Cooling air enters our osmometer from below through a foam filter. This frame carries the foam, and a technician in gloves pulls it out sideways by hand.

Take the fan's axis and the pocket's floor as datum, with y pointing outward along the pull. The pocket is 77 mm wide and 10 mm high. It runs from a stop at y -50, 40 mm wide about the axis, to its open end at y 50. Its floor turns up into the stop and the sides with 1 mm inside radii.

The foam is 64 x 64 x 10 mm with 3 mm corner radii, and is glued into the frame by its edges. It must sit centred on the fan's axis, and has to touch the plate that roofs the pocket.

The cabinet's side is at y 81.5, and its lower edge passes 9 mm above the pocket's floor. Nothing may stick out beyond that side. Pulling takes about 2 N; allow for 20 N. We make 800 instruments a year, with one frame in each.

This is a flat outline with a window, so it is routed from 6 mm ABS sheet; a 5 mm cutter gets into its 3 mm inner corners. The sheet lies with the frame's underside up, so a 90° cutter can then chamfer the outline. A laser would melt the edges and give off toxic fumes. At 800 a year a mould would have little to add.

At 6 mm the frame passes 3 mm under the cabinet's edge. The foam stands 4 mm higher than the frame and closes against the pocket's roof, so air can't slip over it. On its way out it is squeezed by 1 mm under the cabinet's edge.

The frame is 76 mm wide in the 77 mm pocket, which leaves 6 mm beside the foam. It reaches from y -50 to 50: its inner end is to meet the stop just when the foam is centred on the fan. That end narrows to 60 mm over the first 15 mm, so it finds the pocket without being seen. Its lower outer edges have a 1 mm chamfer, which clears the 1 mm radii at the pocket's floor. Square edges would foul them, and the frame would stop up to 1 mm short.

A tab 30 mm wide runs out to y 80, 1.5 mm inside the cabinet's side. Its 18 mm hole takes a gloved fingertip. The 6 mm web beyond it, counted without the lowest 1 mm that the chamfer cuts into, sees at most 20 x 18 / 4 / (5 x 6² / 6) = 3 MPa.

CAD program (CadQuery, mm):

```python
"""Filter frame."""

import cadquery as cq

FILTER = 64
FILTER_T = 10
DRAWER_HALF, DRAWER_T, DRAWER_END, DRAWER_PULL = 38, 6, 50, 65


def prism(points, t):
    """A polygon; a third number rounds that corner."""
    body = cq.Workplane("XY").polyline([p[:2] for p in points]).close().extrude(t)
    for x, y, r in points:
        body = body.edges(cq.selectors.NearestToPointSelector((x, y, t / 2))).fillet(r)
    return body


def make_plate(size, t, r=1):
    return cq.Workplane("XY").rect(*size).extrude(t).edges("|Z").fillet(r)


def make_air_filter():
    return make_plate((FILTER, FILTER), FILTER_T, 3)


half = [(DRAWER_HALF - 8, -DRAWER_END, 3), (DRAWER_HALF, 15 - DRAWER_END, 10), (DRAWER_HALF, DRAWER_END, 3), (15, DRAWER_END, 3), (15, DRAWER_PULL + 15, 10)]

result = (
    prism(half + [(-x, y, r) for x, y, r in half[::-1]], DRAWER_T)
    .faces("<Z").edges().chamfer(1)  # clears the radii at the pocket's floor
    .cut(make_air_filter())
    .moveTo(0, DRAWER_PULL)
    .circle(18 / 2)
    .cutThruAll()
)
```
